- Holds a pair of angular-contact bearings down in their seat at the foot of a lifting screw.
- Bearings: 40 mm outside, inner ring 28 mm outside, top flush with the aluminium base they sit in.
- A pulley turns above. Its hub, 26 mm across, reaches down to the bearing; its flange, 82 mm across, runs 5 mm above the base.
- Load: normally none, as the payload presses down. If the lift is driven into its lower stop, the screw pulls up with about 6.7 kN.
- The cap must come off for a change of bearings.
- Three per robot, 6,000 a year.

Only 5 mm lies between base and pulley, so the cap is a flat ring of 4 mm S235, laser-cut, and its screws must end flush. Four countersunk M4 on a 52 circle do that and leave 1 mm under the turning flange.

The 34 mm hole covers the outer 3 mm of the bearing's outer ring, and clears the inner ring by 3 and the pulley's hub by 4.

At the lower stop each screw takes 6.7 / 4 = 1.7 kN, or 190 MPa in an M4. The cap is bent most midway between the screws. On each half of it the bearing pushes with 3,350 N at 11.8 mm from the middle line, and two screws hold at 18.4: 3,350 × 6.6 = 22,100 N mm on two sections of 17.5 × 4, or about 237 MPa. S235 yields at 235 and so has nothing in hand: the steel must be changed to S355, in the same 4 mm, before the cap is made.

The outside is 69, which leaves 4 mm of metal beyond the countersinks.

CAD program (OpenSCAD, mm):

```openscad
// Bearing cap.

$fn = 192;

CLEAR_M4 = 4.5;
THRUST_RELIEF = 34;
CAP_T = 4;
CAP_PCD = 52;
CAP_D = 69;
CAP_HOLES = ring(CAP_PCD / 2, 4, 45);
CAP_SINK = 9;  // countersunk for ISO 10642 M4, flush under the pulley
eps = 0.01;

function polar(r, angle) = [r * cos(angle), r * sin(angle)];

function ring(r, count, start = 0) =
    [for (k = [0 : count - 1]) polar(r, start + 360 * k / count)];

module holes(spots, d, start, end) {
    for (spot = spots)
        translate([spot[0], spot[1], start - eps])
            cylinder(h = end - start + 2 * eps, d = d);
}

// 90 degree countersinks, d wide at height z.
module sunk(spots, d, z) {
    for (spot = spots)
        translate([spot[0], spot[1], z - d / 2])
            cylinder(h = d / 2 + eps, r1 = 0, r2 = d / 2 + eps);
}

module cap() {
    difference() {
        cylinder(h = CAP_T, d = CAP_D);
        holes([[0, 0]], THRUST_RELIEF, 0, CAP_T);
        holes(CAP_HOLES, CLEAR_M4, 0, CAP_T);
        sunk(CAP_HOLES, CAP_SINK, CAP_T);
    }
}

cap();
```
